A micro servo needs a see-through upper case that closes over its gears and carries the mounting ears. Take the centre of its lower face as datum. The output gear turns at x = -5.35: its wheel is 9.4 mm across and reaches z = 9.0, and above that a 4.85 mm journal must pass out through the roof. A fixed 1.0 mm pin at x = 0.65 ends at z = 10.2 and needs support there against 25 N sideways at stall. Lower wheels, up to 9.65 mm across, turn on both axes up to z = 4.6. The pinion that drives the output wheel, 3.65 mm across, turns on the pin and reaches z = 9.0. The motor's pinion, 2.35 mm across, turns at x = 6.25 and reaches z = 2.0. The case below is 22.9 × 12.1 mm, with lips 0.6 mm high whose outer faces lie 0.55 mm inside that outline. They run along the middle 5.6 mm of each end, and from x = 3.0 to x = 8.3 along each side. Four 1 mm tapping screws at 20.2 × 9.4 mm come up to z = 5.3. The ears rest on a panel at z = 0 and take two 2 mm screws 28 mm apart. The body may be 13.5 mm wide. Yearly need: 300,000.

Clear ABS shows the gears and lets the case screws form their own thread in 0.8 mm pilots. The piece is injection moulded, gated on top of the tower.

Only the output wheel, the pinion that drives it and the pin need full height, so a tower 11.8 mm across with a 5.8 mm lobe rises from a lower deck. The roof hole is 4.97 mm, which leaves the journal 0.12 mm of play. The pin's socket is 1.04 mm and grips 0.65 mm of its length: 25 N / 0.65 mm² = 38 MPa, close to the yield of ABS, so a stall has to be tested. Thrust faces at z = 9.15 leave the gears 0.15 mm of end float.

The side walls are scalloped to 10.4 mm round the wheels, down to 0.85 mm thick, which keeps the body at 12.1 mm. The ears are 2.4 mm thick and cored from below. Their 2.1 mm holes are slotted out to the tips.

CAD program (CadQuery, mm):

```python
"""Top case. Its origin is the centre of its lower face; heights such as DECK and PIN_TOP count from the underside of the servo's whole case, 15.8 mm lower."""

from math import radians, tan
import cadquery as cq

LENGTH, WIDTH, CORNER_R = 22.9, 12.1, 0.6
EDGE_R, ROOT_R, DRAFT = 0.3, 0.25, 0.6
WALL, THIN_WALL = 1.05, 0.9
UPPER_SEAM = 15.8
DECK = 22.3
TOWER_TOP = 26.5
LIP = 0.5
LIP_LENGTH = 16.6
LIP_WIDTH = 5.6
LIP_PLAY = 0.05
REBATE_H = 0.65
LEAD_IN = 0.3
SHORT_LEAD_IN = 0.2
STEEP = 60
MESHES = [(0.2, 9, 47), (0.2, 13, 47), (0.25, 12, 36), (0.3, 10, 30)]
CENTRES = [m * (small + large) / 2 for m, small, large in MESHES]
OUTPUT_X = -5.35
PIN_X = OUTPUT_X + CENTRES[3]
WHEEL_FACES = [0.8, 1.0, 2.0, 4.1]
END_FLOAT = 0.15
RUNNING_PLAY = 0.04  # bores are moulded on ground core pins
GEAR_1_Z = 16.0
GEAR_2_Z = GEAR_1_Z + WHEEL_FACES[0] + 2 * END_FLOAT  # the wheels pass each other by twice the end float
GEAR_3_Z = GEAR_2_Z + WHEEL_FACES[1] + 2 * END_FLOAT
OUTPUT_Z = GEAR_3_Z + WHEEL_FACES[2] + 2 * END_FLOAT
STACK_TOP = OUTPUT_Z + WHEEL_FACES[3]
PIN_D = 1.0
PIN_TOP = 26.0
PIN_END_ROOM = 0.2  # over the pin in its socket, so that the top case closes on the seam
TOWER_D, LOBE_D, WAIST_R, SCALLOP_D, ROOF_RING_D, SOCKET_BOSS_D = 11.8, 5.8, 0.6, 10.4, 7.2, 2.4
CEILING, SCALLOP_END, BAY_X = 21.2, 3.0, 4.1  # the ceiling steps up over the motor pinion
EAR_SPAN, EAR_WIDTH, EAR_H, EAR_RIM, EAR_POCKET_H = 32.7, 11.8, 2.4, 1.1, 1.2
MOUNT_PITCH, MOUNT_D, MOUNT_SLOT = 28.0, 2.1, 1.1  # ears of the 9 g servo pattern, for 2 mm screws
GATE_X, GATE_DIMPLE_D, GATE_D, MARK_H = -1.3, 1.5, 0.8, 0.1
DECK_PAD_X, DECK_PAD_PITCH, DECK_PAD_D, EAR_PAD_PITCH, EAR_PAD_D = 7.8, 5.0, 2.8, 7.0, 1.6  # ejector pads
ROOF_PAD_PITCH, ROOF_PAD_D = 8.4, 0.9
SCREW_LENGTH = 20.0
SCREW_PITCH_X, SCREW_PITCH_Y, SCREW_SEAT = 20.2, 9.4, 1.1
SCREW_PILOT = 0.8
SCREW_BOSS_D = 3.1
TIP_ROOM = 0.6
JOURNAL_D = 4.85
JOURNAL_PLAY = 0.12


def level(z):
    return cq.Workplane("XY", origin=(0, 0, z))


def hanging(profile, z, depth, taper=DRAFT):
    """A profile extruded down from this height, with draft."""
    return level(0).placeSketch(profile).extrude(depth, taper=taper).rotate((0, 0, 0), (1, 0, 0), 180).translate((0, 0, z))


def led_in_hole(d, depth, angle=90, lead=LEAD_IN):
    """The cskHole sizes of a hole with a lead-in of this depth and cone angle at its mouth."""
    return d, d + 2 * lead * tan(radians(angle / 2)), angle, depth


def from_below(z):
    return cq.Workplane(cq.Plane((0, 0, z), (1, 0, 0), (0, 0, -1)))


def both_ends(pitch):
    return [(-pitch / 2, 0), (pitch / 2, 0)]


def room_outline():
    """The inside of the case, round the four screw bosses."""
    return (
        cq.Sketch()
        .rect(LENGTH - 2 * WALL, WIDTH - 2 * WALL)
        .rarray(SCREW_PITCH_X, SCREW_PITCH_Y, 2, 2)
        .circle(SCREW_BOSS_D / 2, mode="s")
        .reset()
    )


def lip_outline(lower, play=0.0):
    """The outside of a seam's lips; with play, their rebate. Those of this seam leave out the scallops; `lower` is for the case's other seam, whose lips leave out one end."""
    across = LENGTH - 2 * (WALL - LIP - play)
    side_start = -LIP_LENGTH / 2 if lower else SCALLOP_END
    return (
        cq.Sketch()
        .push([((side_start + LIP_LENGTH / 2) / 2, 0)])
        .rect(LIP_LENGTH / 2 - side_start + 2 * play, WIDTH - 2 * (WALL - LIP - play))
        .reset()
        .push([(across / 4 if lower else 0, 0)])
        .rect(across / 2 if lower else across, LIP_WIDTH + 2 * play)
        .reset()
        .clean()
    )


def tower_outline(inset=0.0):
    """The tower and its lobe, blended at the waist."""
    return (
        cq.Sketch()
        .push([(OUTPUT_X, 0)])
        .circle(TOWER_D / 2 - inset)
        .reset()
        .push([(PIN_X, 0)])
        .circle(LOBE_D / 2 - inset)
        .reset()
        .clean()
        .vertices(">Y or <Y")
        .fillet(WAIST_R + inset)
        .reset()
    )


deck, ceiling, top, thrust = (z - UPPER_SEAM for z in (DECK, CEILING, TOWER_TOP, STACK_TOP + END_FLOAT))
roof = top - WALL

ears = (
    level(0)
    .placeSketch(cq.Sketch().rect(EAR_SPAN, EAR_WIDTH).vertices().fillet(CORNER_R).reset())
    .extrude(EAR_H, taper=DRAFT)
    .faces(">Z").edges().fillet(EDGE_R)
)
body = (
    level(0)
    .placeSketch(cq.Sketch().rect(LENGTH, WIDTH).vertices().fillet(CORNER_R).reset())
    .extrude(deck, taper=DRAFT)
    .faces(">Z").edges().fillet(EDGE_R)
)
tower = (
    level(ceiling)
    .placeSketch(tower_outline())
    .extrude(top - ceiling, taper=DRAFT)
    .faces(">Z").edges().fillet(EDGE_R)
)
case = ears.union(body).union(tower)

# gear chamber
room = level(0).placeSketch(room_outline()).extrude(ceiling, taper=DRAFT)
chamber = (
    level(ceiling)
    .placeSketch(tower_outline(THIN_WALL))
    .extrude(roof - ceiling, taper=DRAFT)
    .faces(">Z").edges().fillet(ROOT_R)
)
# the side walls are scalloped round the wheels
scallops = (
    level(0)
    .placeSketch(cq.Sketch().push([(OUTPUT_X, 0), (PIN_X, 0)]).circle(SCALLOP_D / 2).reset().clean())
    .extrude(ceiling, taper=DRAFT)
)
rebate = level(0).placeSketch(lip_outline(lower=False, play=LIP_PLAY)).extrude(REBATE_H, taper=DRAFT)
bay_end = (SCREW_PITCH_X - SCREW_BOSS_D) / 2 + WALL / 2
bay_outline = (
    cq.Sketch()
    .push([((BAY_X + bay_end) / 2, 0)])
    .rect(bay_end - BAY_X, SCREW_PITCH_Y - 2 * WALL)
    .reset()
    .vertices()
    .fillet(EDGE_R)
    .reset()
    .push([(DECK_PAD_X, -DECK_PAD_PITCH / 2), (DECK_PAD_X, DECK_PAD_PITCH / 2)])
    .circle(DECK_PAD_D / 2, mode="s")
    .reset()
)
bay = level(ceiling).placeSketch(bay_outline).extrude(MARK_H)
case = case.cut(room).cut(chamber).cut(scallops).cut(rebate).cut(bay)

# bearing of the output hub and socket of the gear pin
bosses = (
    cq.Sketch()
    .push([(OUTPUT_X, 0)])
    .circle(ROOF_RING_D / 2)
    .reset()
    .push([(PIN_X, 0)])
    .circle(SOCKET_BOSS_D / 2)
    .reset()
)
case = (
    case.union(hanging(bosses, roof, roof - thrust))
    .copyWorkplane(from_below(thrust))
    .pushPoints([(OUTPUT_X, 0)])
    .cskHole(*led_in_hole(JOURNAL_D + JOURNAL_PLAY, top - thrust))
    # the pin's point gives half of this lead-in, so that the socket keeps its length
    .copyWorkplane(from_below(thrust))
    .pushPoints([(PIN_X, 0)])
    .cskHole(*led_in_hole(PIN_D + RUNNING_PLAY, PIN_TOP + PIN_END_ROOM - UPPER_SEAM - thrust, lead=SHORT_LEAD_IN))
)
roof_pads = (
    level(roof)
    .pushPoints([(OUTPUT_X, -ROOF_PAD_PITCH / 2), (OUTPUT_X, ROOF_PAD_PITCH / 2)])
    .circle(ROOF_PAD_D / 2)
    .extrude(-MARK_H)
)
case = case.union(roof_pads)

# ears: cored from below, with slotted holes
pocket = (EAR_SPAN - LENGTH) / 2 - EAR_RIM
pocket_outline = (
    cq.Sketch()
    .push(both_ends(LENGTH + pocket))
    .rect(pocket, EAR_WIDTH - 2 * EAR_RIM)
    .reset()
    .push(both_ends(EAR_SPAN))
    .slot(EAR_SPAN - MOUNT_PITCH, MOUNT_D + 2 * EAR_RIM, mode="s")
    .reset()
    .rect(EAR_SPAN, MOUNT_D, mode="s")
)
pockets = level(0).placeSketch(pocket_outline).extrude(EAR_POCKET_H, taper=DRAFT)
ear_pads = (
    level(EAR_POCKET_H)
    .rarray(LENGTH + pocket, EAR_PAD_PITCH, 2, 2)
    .circle(EAR_PAD_D / 2)
    .extrude(-MARK_H)
)
slots = (
    cq.Sketch()
    .push(both_ends(MOUNT_PITCH))
    .circle(MOUNT_D / 2)
    .reset()
    .push(both_ends(EAR_SPAN))
    .rect(EAR_SPAN - MOUNT_PITCH, MOUNT_SLOT)
    .reset()
    .clean()
)
case = case.cut(pockets).union(ear_pads).cut(hanging(slots, EAR_H, EAR_H))

# pilots of the case screws
case = (
    case.copyWorkplane(from_below(0))
    .rarray(SCREW_PITCH_X, SCREW_PITCH_Y, 2, 2)
    .cskHole(*led_in_hole(SCREW_PILOT, SCREW_SEAT + SCREW_LENGTH + TIP_ROOM - UPPER_SEAM, STEEP))
)

# dimple round the gate
dimple = level(top).center(GATE_X, 0).circle(GATE_DIMPLE_D / 2).circle(GATE_D / 2).extrude(-MARK_H)

result = case.cut(dimple)
```
